Tip racks have to stand higher than plates while our pipetting machine presses its cones into the tips. This loose stand lifts them, and the user sets it in and takes it out by hand.

Below, it stands in a plate nest, 128.4 x 86.2 mm between walls and 6 mm deep, made for feet of 127.76 x 85.48 mm. On top, it locates a tip rack with that same standard foot, centred over the nest. The rack's underside must be 35 mm above the nest's floor, which is the datum.

The press puts 768 N straight down through the rack. Above the nest's rim, the stand may be up to 110 mm from front to back.

It is wiped with ethanol and autoclaved at 121 °C for 20 minutes, again and again. It should be light in the hand. One goes with each machine, 400 a year.

Steam at 121 °C and a load of 768 N point to metal. Anodised 6061-T6 takes both, and at 400 a year milling needs no mould.

A solid block would weigh about 1 kg, so I open the middle with a 116 x 76 mm window. This leaves a frame with walls of 5.9 and 4.7 mm standing right under the rack's edge. They carry 768 N on about 2,150 mm², or 0.36 MPa. The frame weighs about 240 g, and steam and water pass through it.

The foot has the standard plate size, so it drops into the nest like a plate. The top widens to 134.4 x 92.2 mm and holds a pocket of 128.4 x 86.2 mm, 5 mm deep, with its floor at 35 mm. A 0.6 mm chamfer leads the rack in.

Foot and window are cut from below, the pocket from above.

The model, in CadQuery:

```python
"""Tip holder. Autoclavable frame: its SBS foot stands in the plate nest, and its own pocket holds the tip rack 35 mm above that nest's floor."""

import cadquery as cq

NEST_W, NEST_D = 128.4, 86.2  # SBS nest, for plates to ANSI/SLAS 1
PLATE_W, PLATE_D, HOLDER_H = 127.76, 85.48, 35  # SBS plate; the tip holder raises a rack by so much


def block(w, d, z0, z1, r):
    """A centred block from z0 to z1, its upright edges rounded."""
    return (
        cq.Workplane("XY", origin=(0, 0, z0))
        .box(w, d, z1 - z0, centered=(True, True, False))
        .edges("|Z")
        .fillet(r)
    )


top = HOLDER_H + 5
holder = (
    block(PLATE_W, PLATE_D, 0, HOLDER_H, 3.2)
    .union(block(NEST_W + 6, NEST_D + 6, HOLDER_H - 4, top, 4))
    .cut(block(NEST_W, NEST_D, HOLDER_H, top, 1.6))
    .faces(">Z")
    .edges()
    .chamfer(0.6)
    .cut(block(2 * 58, 2 * 38, 0, top, 8.5))
)

result = holder
```
